- Holds one end of the two hinge pins on which a model buggy's left and right suspension arms swing.
- Datum: the car's centreline and the top of the floor plate on which the block stands.
- Hinge pins: 4 mm steel, fore and aft, 24 mm either side and 8 mm up. They must slip out for repairs.
- Gearbox: its end face bears flat on the block. Two M3 screws pass through into it, 15 mm either side and 4.5 mm up.
- Floor: 3 mm thick; two M4 × 10 screws come up through it, 7 mm either side and 4 mm from the gearbox's face.
- Load: about 400 N from a pin in a hard landing, in any direction across it.
- Mud and grit. Four per car, 12,000 a year.

All the holes run either along the pins or straight up, so a plain bar does the job. I saw 60 mm lengths from 8 × 14 mm 6061 aluminium, and drill and tap them in a jig. At 12,000 a year this needs no mould.

The pin bears on 4 × 8 mm, so 400 N is 12.5 MPa, which is little for aluminium. Its hole is 4.1 mm, so the pin slides out by hand. The bar's height and length leave 4 mm of metal above and outside that hole.

The M4 threads run right through the 14 mm height, which is easy to tap; the screws use 7 mm of it. With 8 mm of thickness they keep 2 mm of wall on each side. The M3 screws get 3.2 mm clearance holes. Tumbling takes off the burrs, and anodising protects the block from mud.

The model, in CadQuery:

```python
"""Pin block."""

import cadquery as cq

SIDES = (1, -1)
CLEAR = 3.2
DRIVE_H = 26
FOOT_Y, FOOT_Z, BLOCK, BLOCK_SCREW_Y = 15, -21.5, (8, 60, 14), 7
PIN_Y = 24
PIN_Z = -18

PIN_BLOCK_HOLES = [(s * y, z + DRIVE_H, d) for s in SIDES for y, z, d in ((PIN_Y, PIN_Z, 4.1), (FOOT_Y, FOOT_Z, CLEAR))]

bar = cq.Workplane("XY").box(*BLOCK, centered=(True, True, False))
for y, z, d in PIN_BLOCK_HOLES:
    bar = bar.cut(cq.Workplane("YZ", origin=(-BLOCK[0] / 2, 0, 0)).center(y, z).circle(d / 2).extrude(BLOCK[0]))
bar = bar.cut(
    cq.Workplane("XY")
    .pushPoints([(0, s * BLOCK_SCREW_Y) for s in SIDES])
    .circle(4 / 2)  # M4
    .extrude(BLOCK[2])
)

result = bar
```
